Keep dust out of the encoder room of a servo motor: that is this part's whole job. It lies between the rear housing and its cover, both 55 mm square. The cover's corners have a radius of 4.5 mm, and the housing's no more than that. The cover's rim is 2.5 mm wide, and so is the housing's except along the top, where it is 5 mm.

Four M2.5 screws pass through at (±17, ±22.5) from the centre. Round each, the cover has a boss 8.4 mm wide that reaches inward to 18.3 mm from the centre line. With the screws tight, the faces stand 0.4 mm apart.

Nothing may show outside the body. Expect up to 100 °C, traces of oil, and a cover that is opened now and then for service. We build 3,000 motors a year.

Nitrile rubber would be near its limit at a lasting 100 °C, so I choose FKM sheet, which also stands the oil. A flat outline of this size needs only a steel-rule die, which costs little at 3,000 a year.

The sheet is 0.5 mm thick, so the 0.4 mm gap squeezes it by a fifth. The outline is 53 mm square, 1 mm inside the body on each side. At 54.8 mm, only 0.1 mm inside, it wouldn't stay hidden. Rubber keeps its volume, so the squeeze would push the outer edge out by about 0.3 mm (0.1 × 2.4 / 2 / 0.4), and the screw holes let the piece shift by another 0.25 mm: an edge could stand out of the body by about 0.45 mm. At 53 mm, 1.5 mm of the web lies on the cover's rim, and its edge goes out by about 0.2 mm (0.1 × 1.5 / 2 / 0.4). With the shift, it still ends about 0.55 mm inside the body. At the screws 2.5 mm of rubber lies between hole and edge, which goes out by about 0.3 mm and stays inside too.

Along the sides the web is 3 mm wide. It covers 1.5 mm of the 2.5 mm rims, which still keeps dust out. It also holds together when someone peels it off. At the screws I don't loop a thin ring round each hole. The window simply steps in at 12.5 and 18 mm from the centre lines and leaves each corner solid, which covers the cover's bosses and keeps the piece from twisting while it is laid on. The holes are 3 mm, so the M2.5 screws locate it.

CAD program (OpenSCAD, mm):

```openscad
// Cover gasket. As cut; the cover squeezes it by a fifth.

$fn = 96;

SQUARE = 55;
CORNER_R = 4.5;
COVER_SCREW_X = 17;
COVER_SCREW_Y = 22.5;
GASKET_T = 0.5;
GASKET_W = 3;
GASKET_HOLE = 3;

function corners(x, y) = [[x, y], [-x, y], [-x, -y], [x, -y]];

COVER_SPOTS = corners(COVER_SCREW_X, COVER_SCREW_Y);

module holes(spots, d) {
    for (spot = spots)
        translate(spot) circle(d = d);
}

// Rounds the outer corners by outer_r and the inner ones by inner_r.
module rounded_outline(outer_r, inner_r) {
    offset(r = outer_r) offset(delta = -outer_r)
        offset(r = -inner_r) offset(delta = inner_r)
            children();
}

GASKET_SQUARE = SQUARE - 2;  // keeps the squeezed edge inside the body

module gasket_window() {
    inner = GASKET_SQUARE / 2 - GASKET_W;
    ear_x = COVER_SCREW_X - 4.5;
    ear_y = COVER_SCREW_Y - 4.5;
    rounded_outline(1.5, 3.5) {
        square([2 * inner, 2 * ear_y], center = true);
        square([2 * ear_x, 2 * inner], center = true);
    }
}

module gasket() {
    linear_extrude(GASKET_T)
        difference() {
            offset(r = CORNER_R)
                square(GASKET_SQUARE - 2 * CORNER_R, center = true);
            gasket_window();
            holes(COVER_SPOTS, GASKET_HOLE);
        }
}

gasket();
```
